- Two of these hold a radar bracket under a tube of a spraying drone's landing gear and keep the radars aimed.
- The tube is aluminium, 18 mm outside, 1.2 mm wall, and lies across the drone. Its end is free while the gear is put together.
- Datum: the tube's axis.
- The bracket is 3 mm sheet. Its flat top lies 14 mm below the datum, with 3.6 mm holes 11.5 mm ahead of and behind it, one pair for each clamp.
- Bracket and radars weigh about 0.3 kg together; landings reach 3 g.
- The aim is set by turning the bracket about the tube, and must then stay put.
- Spray, mud and washing. 1,200 a year.

Because the tube's end is free at assembly, the clamp can be a closed ring: no split, no hinge, no second half. It is cut by laser from 8 mm 6061 plate with an 18.3 mm hole, then drilled and tapped in a jig.

The outline is 30 mm wide and 28 mm high. Its flat foot, 14 mm below the tube's axis, meets the bracket squarely, and the upper corners are rounded.

Two M3 threads go up into the foot. The 8 mm thickness leaves 2.5 mm of metal on each side of them.

An M4 set screw from above bears on the tube. Slackened, it lets the radars be tilted; tightened, it stops both turning and sliding. At 3 g the pair carries about 9 N, so grip and aim matter here, not strength. The plate is anodised.

CAD program (build123d, mm):

```python
"""Radar clamp. The tube's axis is z and y points up, so LEFT is up here and RIGHT is down."""

from collections import namedtuple
from build123d import *

DIVIDER_T = 8
BRACE_D = 18
RADAR_DROP = 14
RADAR_CLAMP_W, RADAR_CLAMP_SCREW = 30, 11.5
ON = (Align.CENTER, Align.CENTER, Align.MIN)
PITCHES = {3: 0.5, 4: 0.7, 5: 0.8, 8: 1.25}
LEFT = (0, 1, 0)
RIGHT = (0, -1, 0)
BOTH = (1, -1)
Bore = namedtuple("Bore", "at along d depth pitch blind", defaults=(0, False))


def tapped(at, along, d, depth, blind=False):
    return Bore(at, along, d, depth, PITCHES[d], blind)


def rod(at, along, d, length, mode=Mode.ADD):
    with Locations(Plane(at, z_dir=along)):
        Cylinder(d / 2, length, align=ON, mode=mode)


def drill(bores):
    for b in bores:
        rod(b.at, b.along, b.d, b.depth, Mode.SUBTRACT)
        if b.pitch and b.blind:
            rod(b.at, b.along, b.d - b.pitch, b.depth + 3 * b.pitch, Mode.SUBTRACT)


RADAR_CLAMP_BORES = [*(tapped((s * RADAR_CLAMP_SCREW, -RADAR_DROP, DIVIDER_T / 2), LEFT, 3, 7, True) for s in BOTH), tapped((0, RADAR_DROP, DIVIDER_T / 2), RIGHT, 4, 8)]

with BuildPart() as clamp:
    with BuildSketch():
        Rectangle(RADAR_CLAMP_W, 2 * RADAR_DROP)
        fillet(vertices().group_by(Axis.Y)[-1], 10)
        Circle(BRACE_D / 2 + 0.15, mode=Mode.SUBTRACT)
    extrude(amount=DIVIDER_T)
    drill(RADAR_CLAMP_BORES)

result = clamp.part
```
